A panel-loading robot arm of 1.2 t turns on this base. The datum is its turning axis and the stand's top face, z upward. The stand holds it with eight M24 bolts on a 940 mm circle, in pairs 18° apart about the four diagonals, and two 20 mm pins at 45° and 225°. At z = 190 sits the slewing reducer, with a 200 mm spigot and twelve M16 threads on 260 mm; it brings 18 kN m of tilt and 12 kN m of torque. A stop ring of 300.8 mm bore turns on a track at z = 180. Its buffers push level with 98 kN at z = 213, 308 mm from the axis, 58° either side of +x. A connection box at y = −330, 320 mm wide and 255 high, sends in a 62 mm hose at z = 105. Four M8 screws at x = ±128, z = 75 and 200 hold the box, and two at x = ±72, z = 105 the hose's gland. An M6 screw at x = −128, z = 140 earths the box, and an M8 one in the sole at x = −210, y = −378 the base. A 6 mm bore in the +y flank, at x = 0, z = 165, takes the gauge that sets the turning axis's zero. Fork tines 150 mm wide, 590 apart, lift the whole arm. We need 60 a year.

The base joins a wide bolt circle to a small reducer face and also needs tunnels, posts and a cable way. One ductile iron sand casting gives all of these, with a core for the hollow and one for each tunnel; a weldment would need many plates.

The hollow body has a roof 28 mm thick under the reducer and 24 mm under the stop ring's track. The tilt adds only about 4 × 18 / (8 × 0.94) = 9.6 kN to a stand bolt. Four corner pads stand 4 mm proud, so the 830 mm square sole isn't machined all over.

A 300 mm boss centres the stop ring above its faced track. The two posts are 44 mm deep at the top, along the buffer's push. One widens to 114 at the foot and the other runs into the rear neck; a 24 mm rib backs each inside the hollow. Tunnels 174 mm wide run right through for the tines. The rear neck has a 90 mm port for the hose.

The model, in CadQuery:

```python
"""Base."""

import math
import cadquery as cq

RANGES = {"A1": (-285, 85)}  # each axis's turn in degrees, from the pose in which the arm is assembled; the controller keeps them. A1 is the turning axis on this base
OVERRUN = 2  # A1, A2 and A3 meet their end stops so many degrees further on
DRAFT = math.tan(math.radians(1.5))
BASE_HALF, BASE_CORNER, BASE_H = 415, 327, 190
SOLE_H, SOLE_TOP, BOLT_SEAT, DECK = 4, 28, 26, 177
SOLE_PAD = ((425, 135), (515, 62))  # along the diagonal, and the half width there
BASE_BOLT_CIRCLE, BASE_BOLT_SPREAD = 940, 9
BASE_PLAN_LOW = [(410, 226, 14), (180, 322, 60)]
BASE_PLAN_HIGH = [(398, 118, 14), (180, 205, 60)]
BASE_ROOM_LOW, BASE_ROOM_HIGH, BASE_CEILING, CEILING_RIM = (192, 312), (188, 200), 162, 156
FORK_SLOT = (208, 382, 160)  # from and to in x, height of the roof
FORK_WINDOW = 150  # half length of the opening under each slot
SLEW_BOSS_D = 300  # the A1 reducer's carrier stands out over it and keeps the trailing ring on
NECK_HALF, NECK_BACK, NECK_FACE, NECK_TOP, NECK_WALL = 160, 268, 330, 290, 15
CABLE_PORT_D, CABLE_PORT_Z = 90, 105
DUCT_HALF, DUCT_TOP = 72, 166  # the cables' way from the neck into the base
LAND_Z, LAND_R, LAND_NOSE = 180, 198, (130, 116)  # the faced land on which A1's trailing ring lies, greased: x and radius of its nose
RING_T = 6
TRAILING_TOE = (6, 245, 274)
TRAILING_FLANK = (20, 54)
STOP_POST, STOP_POST_TOP, STOP_RIB = (40, 45, 110), 240, (24, 60)  # width, and depth at the top and the foot; thickness and reach of the rib under it
GLAND_SCREWS = 72
PITCH = {6: 1, 8: 1.25}
CLEARANCE = {16: 17.5, 24: 26}
COUNTERBORE = {16: 26, 24: 48}
GAUGE_BORE = (6, 8)  # the two links of each axis have one side by side; a gauge's two pins drop in at the mastering pose, which fixes the motor's turn
SLEW_PILOT_D = 200
SLEW_BUFFER_LENGTH = 160
SLEW_DOG_NOSE = 7  # half angle
TRAILING_TRAVEL = (RANGES["A1"][1] - RANGES["A1"][0]) / 2 - 180 + OVERRUN + SLEW_DOG_NOSE + TRAILING_TOE[0]


def polar(radius, degrees):
    return (radius * math.cos(math.radians(degrees)), radius * math.sin(math.radians(degrees)))


def outline(points, z):
    """A level wire through corners (x, y), or (x, y, radius) where one is rounded."""
    wire = cq.Wire.makePolygon([cq.Vector(p[0], p[1], z) for p in points], close=True)
    for x, y, radius in (p for p in points if len(p) == 3):
        corner = min(wire.Vertices(), key=lambda vertex: (vertex.Center() - cq.Vector(x, y, z)).Length)
        wire = wire.fillet2D(radius, [corner])
    return wire


def rectangle(u0, u1, v0, v1, radius=0):
    return [(u, v, radius) if radius else (u, v) for u, v in ((u0, v0), (u1, v0), (u1, v1), (u0, v1))]


def tapered(low_points, low, high_points, high):
    return cq.Workplane(obj=cq.Solid.makeLoft([outline(low_points, low), outline(high_points, high)], True))


def block(x0, x1, y0, y1, z0, z1):
    return cq.Workplane("XY").box(x1 - x0, y1 - y0, z1 - z0, centered=False).translate((x0, y0, z0))


def level(z):
    return cq.Workplane("XY", origin=(0, 0, z))


def all_round(quarter):
    """A plan from the corners of its first quarter."""
    half = quarter + [(-x, y, r) for x, y, r in quarter[::-1]]
    return half + [(-x, -y, r) for x, y, r in half]


def at_post(shape, side):
    """Sets a shape at a stop post: its x points the way the buffer strikes, from under the point where they meet."""
    heading = side * (TRAILING_FLANK[0] + 90 + TRAILING_TRAVEL)
    tip = (cq.Vector(*polar(TRAILING_TOE[2], side * (TRAILING_TOE[0] + TRAILING_TRAVEL)))
           + cq.Vector(*polar(TRAILING_FLANK[1] / 2, side * (TRAILING_FLANK[0] + TRAILING_TRAVEL)))
           + cq.Vector(*polar(SLEW_BUFFER_LENGTH, heading)))
    return shape.rotate((0, 0, 0), (0, 0, 1), heading).translate(tip)


def drilled(workplane, points, d, depth, pilot, deep):
    """Bores that go in against the plane's normal, each with the deeper hole of its pilot drill."""
    tip = deep + pilot / 2 * math.tan(math.radians(31))
    tool = (
        cq.Workplane("XZ")
        .polyline([(0, 0), (d / 2, 0), (d / 2, -depth), (pilot / 2, -depth), (pilot / 2, -deep), (0, -tip)])
        .close()
        .revolve(360, (0, 0, 0), (0, 1, 0))
        .val()
    )
    return workplane.pushPoints(points).eachpoint(lambda place: tool.moved(place), True)


def tapped(workplane, points, d, depth):
    pilot = round((d - PITCH[d]) * 10 + 0.01) / 10
    return drilled(workplane, points, d, depth, pilot, depth + math.ceil(2 * PITCH[d]))


def reamed(workplane, points, d, depth):
    return drilled(workplane, points, d, depth, d - 0.3, depth + 2)


def sole_pad():
    (near, wide), (far, narrow) = SOLE_PAD
    plan = lambda less: [(x, side * (half - less), 16 - less) for x, half, side in ((near + less, wide, -1), (far - less, narrow, -1), (far - less, narrow, 1), (near + less, wide, 1))]
    return tapered(plan(1), 0, plan(0), SOLE_H)


def stop_post():
    width, top, foot = STOP_POST
    plan = lambda z, depth: rectangle((z - LAND_Z - RING_T - 2) * DRAFT, depth, (z - STOP_POST_TOP) * DRAFT - width / 2, (STOP_POST_TOP - z) * DRAFT + width / 2, 4)
    return tapered(plan(SOLE_TOP, foot), SOLE_TOP, plan(STOP_POST_TOP, top), STOP_POST_TOP)


def land():
    """Round two circles and their common tangents."""
    x, nose_r = LAND_NOSE
    side = math.degrees(math.acos((LAND_R - nose_r) / x))
    u, v = polar(nose_r, side)
    return (
        level(LAND_Z - 4)
        .moveTo(*polar(LAND_R, side))
        .threePointArc((-LAND_R, 0), polar(LAND_R, -side))
        .lineTo(x + u, -v)
        .threePointArc((x + nose_r, 0), (x + u, v))
        .close()
        .extrude(4, taper=2)
    )


def base_outside():
    sole = [(BASE_HALF, BASE_CORNER, 20), (BASE_CORNER, BASE_HALF, 20)]
    lean = NECK_TOP * DRAFT
    base = (
        tapered(all_round(sole), SOLE_H, all_round([(x - 1, y - 1, r) for x, y, r in sole]), SOLE_TOP)
        .union(tapered(all_round(BASE_PLAN_LOW), SOLE_TOP, all_round(BASE_PLAN_HIGH), DECK))
        .union(land())
        .union(level(DECK).circle(SLEW_BOSS_D / 2).extrude(BASE_H - DECK))
        .union(tapered(rectangle(-NECK_HALF - lean, NECK_HALF + lean, -NECK_FACE, lean - NECK_BACK), SOLE_TOP, rectangle(-NECK_HALF, NECK_HALF, -NECK_FACE, -NECK_BACK), NECK_TOP))
        .union(tapered(rectangle(-DUCT_HALF - lean, DUCT_HALF + lean, -NECK_BACK - NECK_WALL, 0), SOLE_TOP, rectangle(-DUCT_HALF, DUCT_HALF, -NECK_BACK - NECK_WALL, 0), DUCT_TOP))
    )
    for angle in range(45, 360, 90):
        base = base.union(sole_pad().rotate((0, 0, 0), (0, 0, 1), angle))
    behind_box = block(-BASE_HALF, BASE_HALF, -BASE_HALF, NECK_WALL - NECK_FACE, 0, NECK_TOP)
    for side in (1, -1):
        base = base.union(at_post(stop_post(), side).cut(behind_box))
    return base


def base_room():
    (x0, y0), (x1, y1) = BASE_ROOM_LOW, BASE_ROOM_HIGH
    half = NECK_HALF - 45
    room = tapered(rectangle(-x0, x0, -y0, y0, 40), SOLE_H, rectangle(-x1, x1, -y1, y1, 40), BASE_CEILING)
    room = room.cut(level(CEILING_RIM).circle(y0).circle(SLEW_BOSS_D / 2).extrude(BASE_CEILING - CEILING_RIM))
    rib = block(-STOP_RIB[1], STOP_POST[2], -STOP_RIB[0] / 2, STOP_RIB[0] / 2, SOLE_TOP + 30, BASE_CEILING)
    for side in (1, -1):
        room = room.cut(at_post(rib, side))
    return (
        room
        .union(block(-half, half, NECK_WALL - NECK_FACE, -NECK_BACK - NECK_WALL, SOLE_H, NECK_TOP - NECK_WALL).edges("|Z").fillet(8))
        .union(block(-half, half, -NECK_BACK - 2 * NECK_WALL, -y1 + 40, SOLE_H, SOLE_TOP + 30))
        .union(block(-CABLE_PORT_D / 2 - 10, CABLE_PORT_D / 2 + 10, -NECK_BACK - 2 * NECK_WALL, -y1 + 40, SOLE_H, CABLE_PORT_Z + CABLE_PORT_D / 2))
    )


def fork_slot():
    near, far, roof = FORK_SLOT
    lean = roof * DRAFT
    return (
        cq.Workplane("XZ", origin=(0, BASE_HALF, 0))
        .polyline([(near, SOLE_TOP), (far, SOLE_TOP), (far - lean, roof), (near + lean, roof)])
        .close()
        .extrude(2 * BASE_HALF)
        .edges("|Y and >Z")
        .fillet(12)
    )


def fork_windows():
    near, far, _ = FORK_SLOT
    middle = (near + far) / 2
    return (
        level(SOLE_H)
        .pushPoints([(-middle, 0), (middle, 0)])
        .rect(far - near - 24, 2 * FORK_WINDOW)
        .extrude(SOLE_TOP - SOLE_H)
        .edges("|Z")
        .fillet(30)
    )


base = (
    base_outside()
    .cut(base_room())
    .cut(fork_slot())
    .cut(fork_slot().mirror("YZ"))
    .cut(fork_windows())
)

# reducer pilot
pilot_r = SLEW_PILOT_D / 2
base = base.cut(
    cq.Workplane("XZ")
    .polyline([(0, BASE_CEILING), (pilot_r, BASE_CEILING), (pilot_r, BASE_H - 1), (pilot_r + 1, BASE_H), (0, BASE_H)])
    .close()
    .revolve(360, (0, 0, 0), (0, 1, 0))
)

# the reducer's carrier screws, with seats for their heads in the ceiling
base = base.cut(level(BASE_CEILING).polarArray(130, 15, 360, 12).circle(COUNTERBORE[16] / 2).extrude(2))
base = base.cut(level(BASE_CEILING + 2).polarArray(130, 15, 360, 12).circle(CLEARANCE[16] / 2).extrude(BASE_H - BASE_CEILING - 2))

# base bolts, with seats for washers
base_bolts = [polar(BASE_BOLT_CIRCLE / 2, 45 + k * 90 + a) for k in range(4) for a in (-BASE_BOLT_SPREAD, BASE_BOLT_SPREAD)]
base = base.cut(level(BOLT_SEAT).pushPoints(base_bolts).circle(COUNTERBORE[24] / 2).extrude(SOLE_TOP - BOLT_SEAT))
base = base.cut(level(0).pushPoints(base_bolts).circle(CLEARANCE[24] / 2).extrude(BOLT_SEAT))

# locating pins
underside = cq.Workplane(cq.Plane(origin=(0, 0, 0), xDir=(1, 0, 0), normal=(0, 0, -1)))
base_dowels = [polar(BASE_BOLT_CIRCLE / 2, angle) for angle in (45, 225)]
base = base.cut(reamed(underside, [(x, -y) for x, y in base_dowels], 20, 15))

# earth seat
earth = [(-210, -378)]
base = base.cut(level(BOLT_SEAT).pushPoints(earth).circle(13).extrude(SOLE_TOP - BOLT_SEAT))
base = base.cut(level(SOLE_H).pushPoints(earth).circle(4).extrude(BOLT_SEAT - SOLE_H))

# cable port, and the threads round it for the box, its earth and the gland
box_wall = cq.Workplane("XZ", origin=(0, -NECK_FACE, 0))  # its own coordinates are x and z
base = base.cut(box_wall.pushPoints([(0, CABLE_PORT_Z)]).circle(CABLE_PORT_D / 2).extrude(-NECK_WALL))
base = base.cut(tapped(cq.Workplane("XZ", origin=(0, -NECK_FACE, 0)), [(x, z) for x in (-128, 128) for z in (75, 200)], 8, 16))
base = base.cut(tapped(cq.Workplane("XZ", origin=(0, -NECK_FACE, 0)), [(-128, 140)], 6, 13))
base = base.cut(
    cq.Workplane("XZ", origin=(0, -NECK_FACE, 0))
    .pushPoints([(-GLAND_SCREWS, CABLE_PORT_Z), (GLAND_SCREWS, CABLE_PORT_Z)])
    .circle(4)
    .extrude(-NECK_WALL)
)

# mastering bore
gauge_at = cq.Workplane(cq.Plane(origin=(0, 217, 165), xDir=(1, 0, 0), normal=(0, 1, 0)))
base = base.cut(reamed(gauge_at, [(0, 0)], GAUGE_BORE[0], GAUGE_BORE[1] + 4))

result = base
```
